Two of these side plates hang each landing leg of a multirotor under its boom, one on either side. Datum is a point on the leg's axis; x runs outward and y up. The boom's clamps offer M3 threads at (−25, 32) and (15, 32). The leg's socket offers two more, 10.4 mm to either side of the datum, on a line that rises outward at 20.5°. All four lie in one flat plane.

When the craft lands on one foot with its full 70 N, the foot bears 128 mm outboard of the datum, and the two plates share that. A folding arm sweeps past at x = 30 mm, so stay inside it. Grass, dust and dry weather; 600 a year.

The foot's load gives 70 × 0.128 = 9 N m, or 4.5 N m a plate. The socket's screws stand 20.8 mm apart, so each presses on its hole with about 216 N, plus a small share of the direct load. In 2 mm sheet a 3 mm screw then bears at roughly 40 MPa. Phenolic laminate carries that, and it routs to any outline without a tool.

The outline is wide at the top, where it joins two clamps 40 mm apart, and narrows to the socket. It ends at x = 21 mm, clear of the folding arm. Corners are rounded to 3 mm.

Four 3.2 mm holes take the screws. Five upright slots between the upper and lower screws lighten the middle and are 3.2 mm wide, like the holes. Six more holes near the top are free.

The model, in FreeCAD:

```python
"""Leg plate. Origin on the leg's axis, between the socket's screws; x outward, y up."""

import FreeCAD as App
import Part
from FreeCAD import Vector
from math import cos, radians, sin

CLEAR = {2: 2.2, 2.5: 2.7, 3: 3.2}
SHEET = 2
CLAMP_SIDE_Z = -15.5
LEG_CLAMP_R = (218, 258)
LEG_SPLAY = 20.5
LEG_AT = (243, -47.5)
SOCKET_SCREW_X = 10.4
SIDES = (1, -1)


def polar(r, angle, across=0):
    """The point r along a direction and `across` to its left."""
    a = radians(angle)
    return r * cos(a) - across * sin(a), r * sin(a) + across * cos(a)


def outline(points, radius):
    corners = [Vector(x, y, 0) for x, y in points]
    plate = Part.Face(Part.makePolygon(corners + corners[:1])).extrude(Vector(0, 0, SHEET))
    upright = [e for e in plate.Edges if abs(e.CenterOfMass.z - SHEET / 2) < 1e-6]
    return plate.makeFillet(radius, upright)


def slot(x, low, high, width):
    r = width / 2
    sides = [
        Part.LineSegment(Vector(x + r, low, 0), Vector(x + r, high, 0)),
        Part.Arc(Vector(x + r, high, 0), Vector(x, high + r, 0), Vector(x - r, high, 0)),
        Part.LineSegment(Vector(x - r, high, 0), Vector(x - r, low, 0)),
        Part.Arc(Vector(x - r, low, 0), Vector(x, low - r, 0), Vector(x + r, low, 0)),
    ]
    return Part.Face(Part.Wire([s.toShape() for s in sides])).extrude(Vector(0, 0, SHEET))


LEG_PLATE_SCREWS = [*[(r - LEG_AT[0], CLAMP_SIDE_Z - LEG_AT[1]) for r in LEG_CLAMP_R], *[polar(s * SOCKET_SCREW_X, LEG_SPLAY) for s in SIDES]]

plate = outline([(-30, 39), (-22, 42.5), (14, 42.5), (21, 38), (21, 19), (14, -1), (-11, -10), (-29, 9)], 3)

cuts = []
for x, y in (*LEG_PLATE_SCREWS, (-4.5, 38), (1, 38), (6.5, 38), (-11, 29), (-18, 30), (-22, 24)):
    cuts.append(Part.makeCylinder(CLEAR[3] / 2, SHEET, Vector(x, y, 0)))
for x, low, high in ((-17, 13, 18), (-11, 9, 20), (-5, 8, 20), (1, 10, 20), (7, 12, 19)):
    cuts.append(slot(x, low, high, CLEAR[3]))

result = plate.cut(cuts)
Part.show(result)
```
